A load lock chamber passes samples into an ultra-high vacuum system. This part joins its horizontal round body to the flange that carries the loading lid.

Distances are from the body's axis, which the part's upright axis crosses squarely.

- **Body:** 304L tube, 159 mm outside, 3 mm wall. Its opening is 70.2 mm across, inside a flat spot face 76.6 mm across and 78 mm up.
- **Lid flange:** 304L, bore 70.2 mm. The socket in its back is 76.6 mm across, with its floor 111 mm up.
- **Room:** the lid's claws reach in to 80 mm across, under the flange.
- **Load:** vacuum inside, atmosphere outside. Air on the 95 mm lid adds at most 0.71 kN.
- **Tightness:** 1e-8 mbar, with no lip or trapped gap on the vacuum side. Baked at 150 °C.
- **Making:** 50 a year, by a small fabricator with no money for forming tools or welding jigs.

The opening and the flange both have a 70.2 mm bore, and 3 inch stock tube, 76.2 x 3 mm, matches it as drawn. Both inner seams then lie flush, with no lip. The load doesn't set the wall: 710 N on 690 mm² of section is 1 MPa.

The tube is 304L, like the parts it is welded to. It stays bare, since a coating gives off gas in the bake.

The neck sits on the body, because a tube pushed through the wall leaves a lip inside, and a collar pulled from the body needs forming tools. Its lower end is milled to a saddle of 79.5 mm radius, which squares it and centres it across the body. Two flats in the saddle, 78 mm from the axis, drop into the spot face, whose rim fixes the neck's place along the body. No jig is needed.

The upper end is faced square and bottoms in the flange's socket. That makes the neck 33 mm long at the flats and about 41 mm at the saddle's tips.

CAD program (OpenSCAD, mm):

```openscad
// Top neck.

$fn = 192;

BODY_D = 159;
BODY_WALL = 3;
TOP_D = 76.2;  // 3 inch tube, flush with its flange's bore
TOP_WALL = 3;
NECK_SEAT = BODY_D / 2 - BODY_WALL / 2;  // from the body's axis to the spot faces that pilot the side necks
TOP_REACH = 117;
ISO63_THICK = 12;
ISO63_SOCKET = 6;
eps = 0.1;

// Where a tube bottoms in the socket of a flange whose face stands at reach.
function tube_end(reach, thick, socket) = reach - thick + socket;

function bore_d(d, wall) = d - 2 * wall;

neck_reach = tube_end(TOP_REACH, ISO63_THICK, ISO63_SOCKET);

// The body's outside, with its spot faces, along x.
module body() {
    rotate([90, 0, 90])
        linear_extrude(height = 2 * TOP_D, center = true)
            intersection() {
                circle(d = BODY_D);
                square([2 * BODY_D, 2 * NECK_SEAT], center = true);
            }
}

module tube() {
    difference() {
        cylinder(d = TOP_D, h = neck_reach);
        translate([0, 0, -eps])
            cylinder(d = bore_d(TOP_D, TOP_WALL), h = neck_reach + 2 * eps);
        body();
    }
}

tube();
```
